This bracket closes the rear of a 60 mm square servo motor, locates its rotor and carries its brake. Measure z rearward from the front joint, angles from +x, the cable side, toward +y.

Front: frame register 53 mm; live pins end at z -3.5. A 608 bearing lies from z -0.5 to 6.5 and takes 71 N radially, 79 N axially; its retainer has three M2.5 at radius 15.5 (60, 180, 300°).

Rear joint, z 8: a 49.9 mm brake body, and round it a housing with a 53 mm register. Brake: 0.48 N m, three M2.5 at radius 21.8 (30, 150, 270°), 2.5 mm dowel at 120°. M3 ties pass at (±25.3, ±15.2); M3 housing screws enter at (±15.2, ±25.3). The motor's M5 flange screws, with 8.5 mm heads, go in from the rear past the bracket's corners, at (±24.75, ±24.75).

On +x: a 12.8 mm wide plug window, a 9 x 5 socket passage at (19, 3.9), M3 earth at y -1.7, z 2.8, two M2 at y ±8.5, z 5.4. 5,000 yearly.

At 5,000 a year a die pays for this many bosses and pockets, so the bracket is die-cast in A380, turned from both ends and drilled.

The front spigot is only 1.5 mm high, which leaves 2 mm to the live pins. The bearing seat ends at a lip of 19 mm bore, which takes rearward thrust. The seat's front edge lies 0.2 mm behind the bearing's face, so the retainer presses on the ring before it can reach the casting.

At the rear, one thin ring 2 mm high does two jobs: its 50 mm inside centres the brake and its 52.98 mm outside centres the housing. Both are turned together. The web behind the motor is 3 mm thick, with bosses on its front where the brake and earth screws need more thread. The tie heads are sunk by 2 mm.

The earth point gets a 6.6 mm wide spot face, milled after painting so that the lug's serrated washer bites into bare metal.

The model, in build123d:

```python
"""Rear bracket. Its front joint, the brief's zero, lies at z = 40 here."""

import math
from functools import cache
from build123d import *

SIDE, LOBE, LOBE_R = 60, 40, 1.5
REAR_Z = 40
HOUSING_Z = 48
STOCK = 0.5  # on the machined faces of the castings
DRAFT, CORE_DRAFT = 1, 3
LEAD = 0.3  # lead-in chamfer
PLAY = 0.02  # off spigots and sliding seats
REGISTER_D, SPIGOT_H = 53, 2
PITCHES = {2: 0.4, 2.5: 0.45, 3: 0.5, 4: 0.7, 5: 0.8, 6: 1}
CLEAR = {2: 2.4, 2.5: 2.9, 3: 3.4, 4: 4.5, 5: 5.5, 6: 6.6}
TIE = (25.3, 15.2)
TIE_SINK = (5.8, 2)
FRAME_FILLET = 2.5
REAR_SIDE, REAR_LOBE = 60.1, 38.8
REAR_SPIGOT_H = 1.5  # short, to stay clear of the live terminal pins
REAR_BEARING, REAR_BEARING_Z, REAR_LIP_D = (8, 22, 7), 39.5, 19  # 608
REAR_WEB_Z, REAR_HUB_D, REAR_ROOM_D, REAR_BOSS_Z = 45, 27, 50, 40.2
RETAINER_R = 15.5
BEARING_NIP = 0.2  # the ring stands so far out of its seat, and the retainer springs over it
WINDOW_W, WINDOW_Z, WINDOW_R, WINDOW_X = 12.8, (35.4, 39.7, 42.8), 1.8, 22.5
BRAKE_WAY = (9, 5)
BRAKE_WAY_AT = (19, 3.9)
EARTH, EARTH_SEAT_X, EARTH_SEAT_D, EARTH_BOSS_X = (-1.7, 42.8), 26.5, 6.6, 21.4
YOKE_D = 50
BRAKE_R = 21.8
DOWEL_D = 2.5
DOWEL_FIT = 0.01
DOWEL_HOLE_D = DOWEL_D - DOWEL_FIT
OUTLET_SCREW_Y = 8.5
OUTLET_SCREW_Z = (31, 45.4)
OUTLET_THREAD = 3.5


def polar(radius, angle):
    return (radius * math.cos(math.radians(angle)), radius * math.sin(math.radians(angle)))


def corners(x, y):
    return [(x, y), (-x, y), (-x, -y), (x, -y)]


def lean(height, angle=CORE_DRAFT):
    return height * math.tan(math.radians(angle))


TIES = corners(*TIE)
HOUSING_SCREWS = corners(*TIE[::-1])
RETAINER_ANGLES, BRAKE_ANGLES, SPACER_ANGLES, DOWEL_ANGLES = (60, 180, 300), (30, 150, 270), (90, 210, 330), (120, 240)
RETAINER_SCREWS = [polar(RETAINER_R, a) for a in RETAINER_ANGLES]
BRAKE_SCREWS, SPACERS = ([polar(BRAKE_R, a) for a in angles] for angles in (BRAKE_ANGLES, SPACER_ANGLES))
BRAKE_DOWEL = polar(BRAKE_R, DOWEL_ANGLES[0])
FRAME_SCREWS, BRACKET_SCREWS = ([(y, z) for y in (OUTLET_SCREW_Y, -OUTLET_SCREW_Y)] for z in OUTLET_SCREW_Z)
DOWN = (Align.CENTER, Align.CENTER, Align.MAX)


def half_section(points):
    """A section for revolving: points are (diameter, z)."""
    with BuildSketch(Plane.XZ) as section:
        Polygon(*[(d / 2, z) for d, z in points], align=None)
    return section.sketch


def solid_section(points):
    return half_section([(0, points[0][1]), *points, (0, points[-1][1])])


def cross(z, side, flat, ledge, inner):
    """The body's outline: a square whose corners are recessed for the flange screws."""
    with BuildSketch(Plane.XY.offset(z)) as outline:
        Rectangle(flat, side)
        Rectangle(side, ledge)
        fillet(outline.vertices().filter_by(lambda v: max(abs(v.X), abs(v.Y)) < side / 2 - 1), inner)
        fillet(outline.vertices().filter_by(lambda v: max(abs(v.X), abs(v.Y)) > side / 2 - 0.1), LOBE_R)
    return outline.sketch


def drafted(sketch, height, angle=DRAFT):
    """The sketch extruded along z, narrowing by the angle (widening, if that is negative)."""
    neutral = Plane(sketch.faces()[0].center(), z_dir=(0, 0, math.copysign(1, height)))
    prisms = [Solid.extrude(face, (0, 0, height)) for face in sketch.faces()]
    return [prism.draft(prism.faces() - prism.faces().filter_by(Plane.XY), neutral, angle) for prism in prisms]


def level(edges, z):
    return edges.filter_by(Plane.XY).filter_by_position(Axis.Z, z - 0.01, z + 0.01)


def core_size(d):
    return d - PITCHES[d]


@cache
def drilled(d, depth):
    """A blind hole from z = 0 downward, with the drill's point."""
    with BuildPart() as hole:
        revolve(half_section([(0, 0), (d, 0), (d, -depth), (0, -depth - lean(d / 2, 20))]), Axis.Z)
    return hole.part


@cache
def tapped(d, thread, spare=3):
    """A blind tapped hole from z = 0 downward, drilled so many pitches deeper."""
    with BuildPart() as hole:
        add(drilled(core_size(d), thread + spare * PITCHES[d]))
        Cylinder(d / 2, thread, align=DOWN)
    return hole.part


FAR = 100  # a diameter outside of every casting
REAR_LIP_Z, REAR_HUB_Z = REAR_BEARING_Z + REAR_BEARING[2], REAR_BEARING_Z + BEARING_NIP
REAR_NOSE_Z = REAR_Z - REAR_SPIGOT_H
REAR_SPIGOT = [(REGISTER_D - PLAY - 2 * LEAD, REAR_NOSE_Z), (REGISTER_D - PLAY, REAR_NOSE_Z + LEAD), (REGISTER_D - PLAY, REAR_Z)]
REAR_BORES = [(REAR_BEARING[1] + 2 * LEAD, REAR_HUB_Z), (REAR_BEARING[1], REAR_HUB_Z + LEAD), (REAR_BEARING[1], REAR_LIP_Z), (REAR_LIP_D, REAR_LIP_Z), (REAR_LIP_D, HOUSING_Z)]
HOUSING_SPIGOT = [(REGISTER_D - PLAY, HOUSING_Z), (REGISTER_D - PLAY, HOUSING_Z + SPIGOT_H - LEAD), (REGISTER_D - PLAY - 2 * LEAD, HOUSING_Z + SPIGOT_H)]
YOKE_SEAT = [(YOKE_D, HOUSING_Z), (YOKE_D, HOUSING_Z + SPIGOT_H - LEAD), (YOKE_D + 2 * LEAD, HOUSING_Z + SPIGOT_H)]


def bracket_window():
    """The way for the phase and brake plugs, seen from the cable side."""
    with BuildSketch() as way:
        with Locations((0, WINDOW_Z[0])):
            Rectangle(WINDOW_W, WINDOW_Z[1] - WINDOW_Z[0], align=(Align.CENTER, Align.MIN))
        with Locations((BRAKE_WAY_AT[1], WINDOW_Z[0])):
            Rectangle(BRAKE_WAY[1], WINDOW_Z[2] - WINDOW_Z[0], align=(Align.CENTER, Align.MIN))
        fillet(way.vertices().filter_by(lambda v: abs(v.X) > WINDOW_W / 2 - 0.1 or v.Y > WINDOW_Z[2] - 0.1), WINDOW_R)
    return way.sketch


def earth_seat():
    """A bare spot face for the earth lug, open toward the front, where the cable comes in."""
    with BuildSketch() as seat:
        SlotCenterPoint((EARTH[0], REAR_Z), EARTH, EARTH_SEAT_D)
    return seat.sketch


def brake_way():
    """The brake's socket reaches through this to the window."""
    with BuildSketch() as way:
        with Locations(BRAKE_WAY_AT):
            RectangleRounded(*BRAKE_WAY, WINDOW_R)
    return way.sketch


@cache
def rear_bracket_casting():
    parting, face, nose = REAR_Z - STOCK, HOUSING_Z + STOCK, REAR_NOSE_Z - STOCK
    with BuildPart() as casting:
        add(drafted(cross(parting, REAR_SIDE, LOBE, REAR_LOBE, FRAME_FILLET + 0.5), face - parting))
        revolve(solid_section([(REGISTER_D + 2 * STOCK, nose), (REGISTER_D + 2 * STOCK + 0.2, parting)]), Axis.Z)
        revolve(half_section([(REGISTER_D + 2 * STOCK + 0.2, face), (REGISTER_D + 2 * STOCK, face + SPIGOT_H), (YOKE_D - 2 * STOCK, face + SPIGOT_H), (YOKE_D - 2 * STOCK - 0.3, face)]), Axis.Z)
        revolve(solid_section([(REAR_ROOM_D, nose), (REAR_ROOM_D - 2 * lean(REAR_WEB_Z - nose), REAR_WEB_Z - 1), (REAR_ROOM_D - 3, REAR_WEB_Z)]), Axis.Z, mode=Mode.SUBTRACT)
        with BuildSketch(Plane.XY.offset(REAR_WEB_Z), mode=Mode.PRIVATE) as hub:  # bearing hub with the retainer's bosses
            Circle(REAR_HUB_D / 2 + 0.3)
            with Locations(*RETAINER_SCREWS):
                Circle(3.1)
            fillet(hub.vertices().filter_by(lambda v: math.hypot(v.X, v.Y) < REAR_HUB_D / 2 + 1 and abs(v.Y) > 1), 1)
        add(drafted(hub.sketch, REAR_HUB_Z - STOCK - REAR_WEB_Z, CORE_DRAFT))
        with BuildSketch(Plane.XY.offset(REAR_WEB_Z + 1), mode=Mode.PRIVATE) as bosses:  # for the brake and earth screws
            with Locations(*[Location(polar(BRAKE_R + 1, a), a) for a in BRAKE_ANGLES]):
                SlotCenterToCenter(2, 6)
            with Locations((EARTH_BOSS_X, EARTH[0])):
                Rectangle(5, 9, align=(Align.MIN, Align.CENTER))
        add(drafted(bosses.sketch, REAR_BOSS_Z - REAR_WEB_Z - 1, CORE_DRAFT))
        fillet(level(casting.edges(), REAR_WEB_Z), 0.6)
        revolve(solid_section([(REAR_BEARING[1] - 0.6, REAR_HUB_Z - STOCK), (REAR_BEARING[1] - 1.4, REAR_LIP_Z - STOCK), (REAR_LIP_D - 0.9, REAR_LIP_Z - STOCK), (REAR_LIP_D - 1.2, face)]), Axis.Z, mode=Mode.SUBTRACT)
    return casting.part


with BuildPart() as bracket:
    add(rear_bracket_casting())
    revolve(half_section([*REAR_BORES, *YOKE_SEAT, *HOUSING_SPIGOT[::-1], (FAR, HOUSING_Z), (FAR, REAR_Z), *REAR_SPIGOT[::-1],
                          (REAR_ROOM_D - 2, REAR_NOSE_Z), (REAR_ROOM_D - 2, REAR_HUB_Z)]), Axis.Z, mode=Mode.INTERSECT)
    with Locations(*[(*p, HOUSING_Z) for p in TIES]):
        CounterBoreHole(CLEAR[3] / 2, TIE_SINK[0] / 2, TIE_SINK[1])
    with Locations(*HOUSING_SCREWS):
        Hole(3 / 2)
    with Locations(*RETAINER_SCREWS, *BRAKE_SCREWS):
        Hole(2.5 / 2)
    with Locations(BRAKE_DOWEL):
        Hole(DOWEL_HOLE_D / 2)
    extrude(Pos(0, 0, HOUSING_Z) * brake_way(), REAR_HUB_Z - HOUSING_Z, mode=Mode.SUBTRACT)
    extrude(Plane.YZ.offset(WINDOW_X) * bracket_window(), SIDE, mode=Mode.SUBTRACT)
    extrude(Plane.YZ.offset(EARTH_SEAT_X) * earth_seat(), SIDE, mode=Mode.SUBTRACT)
    with Locations(Pos(EARTH_SEAT_X, *EARTH) * Rot(0, 90, 0)):
        Cylinder(3 / 2, EARTH_SEAT_X - EARTH_BOSS_X + 1, align=DOWN, mode=Mode.SUBTRACT)
    with Locations(*[Pos(REAR_SIDE / 2, *p) * Rot(0, 90, 0) for p in BRACKET_SCREWS]):
        add(tapped(2, OUTLET_THREAD), mode=Mode.SUBTRACT)

result = bracket.part
```
